A welding table's frame has four parallel beams, each a tube 100 high and 60 wide, with 194 mm of clear space between neighbours. Only the outer two stand on legs. At mid-length we want a piece in each of the three gaps, in one line, to carry the inner beams across to the legs.

Taking the table's centreline as datum, the inner beams press down with 1.94 kN each at 127 mm either side, and the legs hold at 372 mm either side. The line should sag less than 0.15 mm at its centre. A leg's connector plate is welded under the outer two pieces and covers the 85 mm of each next to the outer beam. The frame is stress relieved in a furnace after welding. Yearly need: 3,000.

The line works as a beam with a moment of 1.94 kN x 245 mm = 475 N m between the inner beams. I use the beams' own depth: S235 tube, 100 x 60 with a 4 mm wall, standing on edge. The stress is about 16 N/mm² and the sag at the centre about 0.09 mm. Full depth also brings the underside flush with the beams, so the connector plate lies flat on both.

Each piece is sawn square to 194 mm and welded between the beams' side faces. The beams close both its ends, so there is a 6 mm vent in the bottom wall for the gas that welding and the furnace drive out. It lies 48 mm off the piece's middle, and the outer two pieces must be welded in with that end towards the table's centreline. The vent is then 145 mm from the outer beam, clear of the connector plate; turned about, it would be 49 mm from it and the plate would seal it.

The part in OpenSCAD (millimetres):

```openscad
// Cross member.

$fn = 96;

INCH = 25.4;
GRID = 2 * INCH;
BEAM_PITCH = 5 * GRID;
TUBE_W = 60;
TUBE_H = 100;
TUBE_R = 8;
TUBE_WALL = 4;
VENT_D = 6;
CROSS_L = BEAM_PITCH - TUBE_W;
eps = 0.01;

// nearest whole millimetre, halves rounded down
function vent_x(length) = ceil(length / 4 - 0.5);

module rounded_rect(w, h, r) {
    offset(r = r)
        square([w - 2 * r, h - 2 * r], center = true);
}

module tube(length) {
    difference() {
        rotate([90, 0, 90])
            linear_extrude(height = length, center = true)
                translate([0, TUBE_H / 2])
                    difference() {
                        rounded_rect(TUBE_W, TUBE_H, TUBE_R);
                        rounded_rect(TUBE_W - 2 * TUBE_WALL, TUBE_H - 2 * TUBE_WALL, TUBE_R - TUBE_WALL);
                    }
        // weld vent
        translate([vent_x(length), 0, -eps])
            cylinder(d = VENT_D, h = TUBE_WALL + 2 * eps);
    }
}

tube(CROSS_L);
```
